A truck's tiller arm tilts from upright down to 75°. Under hand control, the truck may drive only between 30° and 60°. An inductive safety switch rides on the arm and needs a steel target on the fixed clevis.

1. Datum: the tilt axis, and the clevis's middle plane.
2. The switch's round face is 10 mm across, 32.5 from the axis and 16.5 from the middle plane. It looks at the axis.
3. It is surely on within 3.2 mm of steel, and surely off beyond 6.
4. The clevis side is steel. Its inner face is 23.24 from the middle plane, and along the switch's path its rim stays within about 26 of the axis.
5. A 12 mm pivot pin runs through.
6. No load but vibration. 300 a year.

The switch swings round the tilt axis, so its target is a sector of a disc about that axis. A 30.5 radius leaves a 2 mm gap, safely under 3.2. The clevis itself stays more than 6 from the face, so it cannot hold the switch on.

The two flanks are radial, at 35° and 55° of tilt, but they alone don't set the driving zone. The 10 mm sensing face reaches 5 to each side of its middle, so it meets the cam some 9° early, and it is more than 6 from the cam only some 19° outside each flank. With flanks at 30° and 60°, the cam's corner would be only 4.2 from the face even with the arm right down, at 75°, and the switch would not be surely off.

With flanks at 35° and 55°, the corner is 6.7 from the face there, and with the arm at 45° the cam still spans the face along its path, 10.6 against 10. But with the arm at 30° or 60° it still reaches 2.3 under the face, so the truck may still drive outside its zone.

How much further in the flanks must go, the two distances can't tell: even a bare edge at 45° would be 4.2 from the face at 30° and 60°. It takes the switch maker's curve for steel that comes in from the side, and the cam must not be cut before that is in hand. By that curve, the switch must be surely on at 45° and surely off at 30° and 60°. If no flanks give both, it needs a smaller face and a shorter reach: that is another switch than the brief's, and the lead engineer's choice. The switching points still need checking on the assembled tiller, against 30° and 60°.

Thickness is 9.53 plate. Welded flat on the clevis side, it reaches from 23.2 in to 13.7 and lies under most of the sensing face. The sector starts about 9 from the axis, 2.9 clear of the pin. It is laser-cut from S235: magnetic, weldable and finished in one cut.

The model, in CadQuery:

```python
"""Tilt cam. Stands proud of the clevis side's rim, and lies under the middle of the switch's face between the two flanks' tilts.
The x axis is the tilt axis; x = 0 is the clevis side's inner face, 23.24 from the middle plane, which lies toward -x."""

import math
import cadquery as cq

T10 = 9.53


def polar(r, angle):
    return r * math.cos(math.radians(angle)), r * math.sin(math.radians(angle))


CAM_FLANKS, CAM_R = (35, 55), 30.5  # tilt of the two flanks, in degrees, and radius of the rim

first, last = (90 + angle for angle in CAM_FLANKS)

result = (
    cq.Workplane("YZ")
    .moveTo(*polar(9, first))
    .lineTo(*polar(CAM_R, first))
    .threePointArc(polar(CAM_R, (first + last) / 2), polar(CAM_R, last))
    .lineTo(*polar(9, last))
    .close()
    .extrude(-T10)
)
```
